This ring closes the top of a filter cartridge that sits in the floor of a wafer pod, and it is never opened again. Taking the cartridge body's top face as datum, that face is a ring from 32.2 to 36.3 mm across, of polycarbonate. Inside it is a recess 1.5 mm deep, in which lies a filter disc of 32 x 1 mm whose rim must be squeezed by 0.3 mm. Outside it, an O-ring of 36 x 2 mm lies on a step below the datum and needs a stop above it. The cartridge pushes up into a socket 39.3 mm across, which ends 2 mm above the datum round a 28.6 mm opening. A purge nozzle presses from below with up to 40 N, and clean gas flows through. Yearly need: 40,000.

One ring has to clamp the filter, keep the O-ring and pass the nozzle's push to the shell. Since it is joined for good to a polycarbonate body, I mould it in the same plastic and weld it, which needs no room for threads or clips. Ultrasonic welding needs a ridge that melts first; a flat face wouldn't weld reliably. So one runs all round the weld face, 0.5 mm high and 0.6 mm wide at its foot, on a circle 34.2 mm across. Its section of 0.15 mm², spread over a face 2 mm wide, would hold the ring up by about 0.07 mm and take that from the filter's squeeze. The ridge therefore stands in a groove 1.6 mm wide and 0.1 mm deep, whose 0.16 mm² takes the melt, and the faces close.

A spigot 32 mm across reaches 0.8 mm into the recess. That leaves 0.7 mm for the 1 mm disc, so its rim is squeezed by the 0.3 mm asked for. The flange above is 38.9 mm across: it covers the O-ring's step and still clears the socket by 0.2 mm all round. It is 2 mm thick and so meets the socket's end. There 40 N spreads over a ring of about 535 mm², less than 0.1 MPa, and the weld isn't pulled. The bore is 28.6 mm, like the opening above, so the ring takes nothing from the flow. The mould parts at the weld face.

The part in OpenSCAD (millimetres):

```openscad
// Valve cap. Welded on the cartridge body: it clamps the filter, keeps the O-ring, and takes the nozzle's push to the shell.
// z = 0 is the foot of the cartridge body; its top face, the brief's datum, lies at z = CAP_Z.

$fn = 180;

VALVE_D = 39.1;
VALVE_TOP = 19;
PORT_D = 28.6;
FILTER_D = 32;
FILTER_T = 1;
FILTER_Z = 15.2;
CAP_Z = 17;
RIDGE_D = 34.2;  // the ridge that melts in the weld, drawn as moulded
RIDGE_W = 0.6;
RIDGE_H = 0.5;
MELT_W = 1.6;  // the groove round it, which takes the melt
MELT_T = 0.1;

r = VALVE_D / 2 - 0.1;
port = PORT_D / 2;
spigot = FILTER_D / 2;
face = FILTER_Z + FILTER_T;
ridge = RIDGE_D / 2;
root = CAP_Z + MELT_T;

rotate_extrude()
    polygon([
        [port, face],
        [spigot, face],
        [spigot, CAP_Z],
        [ridge - MELT_W / 2, CAP_Z],
        [ridge - MELT_W / 2, root],
        [ridge - RIDGE_W / 2, root],
        [ridge, root - RIDGE_H],
        [ridge + RIDGE_W / 2, root],
        [ridge + MELT_W / 2, root],
        [ridge + MELT_W / 2, CAP_Z],
        [r, CAP_Z],
        [r - 0.05, VALVE_TOP],
        [port + 0.05, VALVE_TOP]
    ]);
```
